Route the line that empties an oven's vacuum chamber into a valve block. Coordinates run from the cabinet's left wall (x), its face (y) and the bench (z).

Both ends are compression fittings for 10 mm tube, which grip the last 14 mm. The chamber's fitting seats the tube at 244, 459.5, 421 and faces left. The block's seats it at 145, 210.5, 452 and faces the rear. On the way the line crosses a partition, x 161 to 162, through a loose grommet of 13 mm bore at y 459.5, z 421. The roof's underside is at z = 534.

When hot, the chamber's end moves up to 1.6 mm to the rear, once each run, while the block stays put. The joints must stay tight at 133 Pa absolute inside. We make 1,200 ovens a year.

Tightness at both ends depends on how hard the moving chamber pulls on the tube. The short way, left and then forward, has only some 130 mm of tube across the movement. As a guided beam, 3 x 120,000 x 10 x 1.6 / 130² gives over 300 MPa, and soft copper would yield in every run.

So I add a loop. Behind the partition the pipe climbs from z = 421 to 522, runs forward to y = 290 and comes down to the block's height. That puts about 280 mm across the movement, and the same sum falls to about 70 MPa. The top run stays 7 mm under the roof.

The tube is copper, 10 x 1 mm, which bends easily and suits the olives. All bends have a 25 mm radius, so one bending die serves. The first bend starts 4 mm past the partition, which keeps the tube straight in its grommet.

CAD program (CadQuery, mm):

```python
"""Pump pipe. Its end in the chamber's fitting lies at the origin; the axes run as the cabinet's."""

import cadquery as cq

PARTITION_X = 161  # its face toward the electrical bay
ROOM_D = 370
WALL = 2.5
MOUTH_Y = -9
BACK_Y = MOUTH_Y + ROOM_D
BACK_OUT = BACK_Y + WALL
STUB_L = 73
PUMP_PORT = (257, 421)
STUB_END = BACK_OUT + STUB_L
R14_STAND = 3
PIPE_D, PIPE_WALL, PIPE_R = 10, 1, 25
PIPE_BORE = PIPE_D - 2 * PIPE_WALL
MALE_SEAT = 9
ELBOW_RISE = 20
ARM_SEAT = 13
ELBOW_Y = STUB_END + R14_STAND
PIPE_Y = ELBOW_Y + ELBOW_RISE
LOOP_Y, PUMP_LOOP_Z = 290, 522  # the loop takes up the chamber's growth when hot
PUMP_RUN_X = PARTITION_X - PIPE_R - 4  # the pipe is straight where it passes its grommet
SEAL_RING_T = 1.5  # parallel ends seal on soft copper: male ones on a ring
KNOB_Y = 175
KNOB_Z = 452
BLOCK_W = 50
THROUGH_X = 145

BLOCK_FITTING_Y = KNOB_Y + BLOCK_W / 2 + SEAL_RING_T
PUMP_PIPE = [
    (PUMP_PORT[0] - ARM_SEAT, PIPE_Y, PUMP_PORT[1]),
    (PUMP_RUN_X, PIPE_Y, PUMP_PORT[1]),
    (PUMP_RUN_X, PIPE_Y, PUMP_LOOP_Z),
    (PUMP_RUN_X, LOOP_Y, PUMP_LOOP_Z),
    (THROUGH_X, LOOP_Y, KNOB_Z),
    (THROUGH_X, BLOCK_FITTING_Y + MALE_SEAT, KNOB_Z),
]

points = [cq.Vector(*p) - cq.Vector(*PUMP_PIPE[0]) for p in PUMP_PIPE]
path = cq.Wire.makePolygon(points).fillet(PIPE_R)

result = (
    cq.Workplane("ZY")
    .circle(PIPE_D / 2)
    .circle(PIPE_BORE / 2)
    .sweep(path)
)
```
